Design the outer arm of a swing-arm lamp. It runs from the elbow's hub to the block that carries the light. Measure from the hub's axis at the height of its socket.

The hub is 18 mm across. Its socket is 10.1 mm wide, with a floor 5.3 mm from the axis. An upright hole, 13 mm wide and tapped 13.5 mm at the top, crosses the socket's axis and must stay clear for a screw and a cap. The block's axis is 102 mm out. Its socket, also 10.1 mm with its floor 5.3 mm short of that axis, lies 7 mm higher and parallel to the first. Both joints are permanent.

A flat cord, 5.6 by 2.9 mm, is pushed through by hand and must not chafe. Lifting the lamp puts 25 N on the block. The arm is in full view, in bright brass, and is touched daily. 20,000 a year.

The arm has to carry the light, hide the cord and climb 7 mm, so it is one bent tube. Cartridge brass bends and brazes well, and is polished and lacquered afterwards.

The tube is 10 mm outside, to suit the sockets with 0.05 mm all round for silver braze, with a 1.5 mm wall. The 7 mm bore passes the cord, which measures 6.3 mm corner to corner. At the hub's face 25 N × 93 mm / 75 mm³ gives 31 MPa.

Two opposite bends of about 15 degrees, between 40 and 74 mm out, make the climb. Their radius is 30 mm, three diameters, so the tube keeps its round bore and the cord slides through. Both ends stay straight, for the sockets and for the bending tool's grip.

Seated on its floor, the hub's end would reach into the upright hole. It is therefore notched to a 13.5 mm round, in line with that hole. Tumbling rounds the edges that the cord passes.

CAD program (OpenSCAD, mm):

```openscad
// Upper arm.

$fn = 96;

CAVITY_D = 13;
CAP_PITCH = 0.5;
HUB_CAP_D = CAVITY_D + CAP_PITCH;
ARM = 102;
ARM_D = 10;
ARM_WALL = 1.5;
ARM_END = 5.3;
OFFSET = 7;
OFFSET_FROM = 44;
OFFSET_TO = 70;
OFFSET_R = 30;

BEND_STEPS = 12;
eps = 0.01;

// stations along the arm, each [x, z, angle of the path]
function upper_arm_path(extra = 0) =
    let (
        slope = atan2(OFFSET, OFFSET_TO - OFFSET_FROM),
        setback = OFFSET_R * tan(slope / 2)  // from each corner to the ends of its arc
    )
    concat(
        [[ARM_END - extra, 0, 0]],
        [for (i = [0 : BEND_STEPS])
            let (a = slope * i / BEND_STEPS)
            [OFFSET_FROM - setback + OFFSET_R * sin(a), OFFSET_R * (1 - cos(a)), a]],
        [for (i = [0 : BEND_STEPS])
            let (a = slope * (1 - i / BEND_STEPS))
            [OFFSET_TO + setback - OFFSET_R * sin(a), OFFSET - OFFSET_R * (1 - cos(a)), a]],
        [[ARM - ARM_END + extra, OFFSET, 0]]
    );

// round rod of diameter d, swept along the path
module rod(d, path) {
    n = $fn;
    last = len(path) - 1;
    points = [
        for (s = path, k = [0 : n - 1])
            let (y = d / 2 * cos(360 * k / n), z = d / 2 * sin(360 * k / n))
            [s[0] - z * sin(s[2]), y, s[1] + z * cos(s[2])]
    ];
    sides = [
        for (i = [0 : last - 1], k = [0 : n - 1])
            let (next = (k + 1) % n)
            [i * n + next, i * n + k, (i + 1) * n + k, (i + 1) * n + next]
    ];
    start_cap = [for (k = [0 : n - 1]) k];
    end_cap = [for (k = [0 : n - 1]) last * n + n - 1 - k];
    polyhedron(points, concat([start_cap], sides, [end_cap]), convexity = 4);
}

module arm() {
    difference() {
        rod(ARM_D, upper_arm_path());
        rod(ARM_D - 2 * ARM_WALL, upper_arm_path(eps));
    }
}

// notched clear of the hub's bore, so that screw, cap and cord pass
module bore() {
    cylinder(d = HUB_CAP_D, h = 2 * ARM_D, center = true);
}

difference() {
    arm();
    bore();
}
```
